A hand-held control pendant hangs on a cabinet wall from two of these, so we use 600 a year. People hang it up without looking, many times a day.

The wall is 1.5 mm sheet with a 4.5 mm hole for each stud, and a screwdriver can reach it from behind. The pendant's back is 1.9 mm coated sheet, and rubber bumpers hold it 4 mm off the wall. Each keyhole in it has a 20 mm round opening that leads up into a slot 8.8 mm wide; the pendant drops 16 mm to hang.

The pendant weighs about 1.5 kg and its cable can pull down with 10 N, so each stud carries about 12 N. The pendant must find its own way into place and must not fall off when bumped.

The stud is turned from 6061 bar in one piece, with an M4 thread right through, so a screw from behind the wall holds it and no screw head stands in front.

A 24 mm base, 4 mm thick, sets the distance from the wall. It is wider than the 20 mm opening, so a pendant pushed home stops on it with its sheet level with the groove. The groove is 2.5 mm wide for the 1.9 mm sheet, which leaves room for the coating. Its 8 mm neck fits the 8.8 mm slot and keeps 2 mm of metal round the thread, ample for 12 N.

The head is 14 mm across. That gives 3 mm of room all round in the opening, yet it overlaps the slot by 2.6 mm a side. A 2.5 mm chamfer on its tip guides the pendant on.

CAD program (build123d, mm):

```python
"""Pendant stud."""

import math
from collections import defaultdict, namedtuple
from build123d import *

LEAD = 0.5
PENDANT_GAP = 4
STUD, STUD_BASE, STUD_LENGTH, STUD_NECK, STUD_GROOVE, STUD_CONE = 14, 24, 10, 8, 2.5, 2.5
TAP_DRILL = {2: 1.6, 3: 2.5, 4: 3.3, 5: 4.2, 6: 5, 8: 6.8, 10: 8.5, 12: 10.2}
UNDER = (Align.CENTER, Align.CENTER, Align.MAX)
UP = (0, 0, 1)
CUT = Mode.SUBTRACT
Bore = namedtuple("Bore", "at along d depth thread sink reamed flat blind", defaults=(0, 0, False, False, False))  # thread: its length; sink: countersink diameter


def mouth(bore, out=0):
    """The place at a hole's mouth, z pointing out of it."""
    return Plane(Vector(bore.at) - Vector(bore.along) * out, z_dir=-Vector(bore.along)).location


def drill(bores):
    """Cuts plain, tapped and countersunk holes into the part being built."""
    alike = defaultdict(list)
    for b in bores:
        alike[b.d, b.depth, b.thread, b.sink, b.blind].append(mouth(b))
    for (d, depth, thread, sink, blind), places in alike.items():
        with Locations(*places):
            Cylinder(d / 2, thread or depth, align=UNDER, mode=CUT)
            if 0 < thread < depth:
                Cylinder(TAP_DRILL[d] / 2, depth, align=UNDER, mode=CUT)
            if sink:
                Cone(d / 2 - 0.2, sink / 2, (sink - d) / 2 + 0.2, align=UNDER, mode=CUT)
            if blind:
                with Locations((0, 0, -depth)):
                    Cone(0.1, d / 2, 0.3 * d - 0.06, align=UNDER, mode=CUT)  # the drill's point


def chamfered(profile):
    """The corners (radius, z) of a half section; a third number chamfers that corner."""
    points = []
    for before, here, after in zip([profile[-1], *profile], profile, [*profile[1:], profile[0]]):
        for other in (before, after) if len(here) > 2 else ():
            share = here[2] / math.dist(here[:2], other[:2])
            points.append((here[0] + (other[0] - here[0]) * share, here[1] + (other[1] - here[1]) * share))
        if len(here) == 2:
            points.append(here)
    return points


def turn(profile, mode=Mode.ADD, plane=Plane.XZ):
    """Revolves a half section in the part being built."""
    with BuildSketch(plane) as half:
        Polygon(*chamfered(profile), align=None)
    revolve(half.sketch, Axis(plane.origin, plane.y_dir), mode=mode)


def ring(bore, outside, z0, z1, edge=0):
    """Half section of a plain ring."""
    return [(*p, edge) if edge and p[0] else p for p in ((bore / 2, z0), (outside / 2, z0), (outside / 2, z1), (bore / 2, z1))]


def stud_thread():
    return Bore((0, 0, 0), UP, 4, STUD_LENGTH, STUD_LENGTH)


def stud_profile():
    """The base is wider than the keyhole, so that the pendant, pushed home, stands at the groove."""
    return [(0, 0), (STUD_BASE / 2, 0, LEAD), (STUD_BASE / 2, PENDANT_GAP), (STUD / 2, PENDANT_GAP), (STUD / 2, STUD_LENGTH, STUD_CONE), (0, STUD_LENGTH)]


with BuildPart() as stud:
    turn(stud_profile())
    turn(ring(STUD_NECK, STUD + 2, PENDANT_GAP, PENDANT_GAP + STUD_GROOVE), CUT)
    drill([stud_thread()])

result = stud.part
```
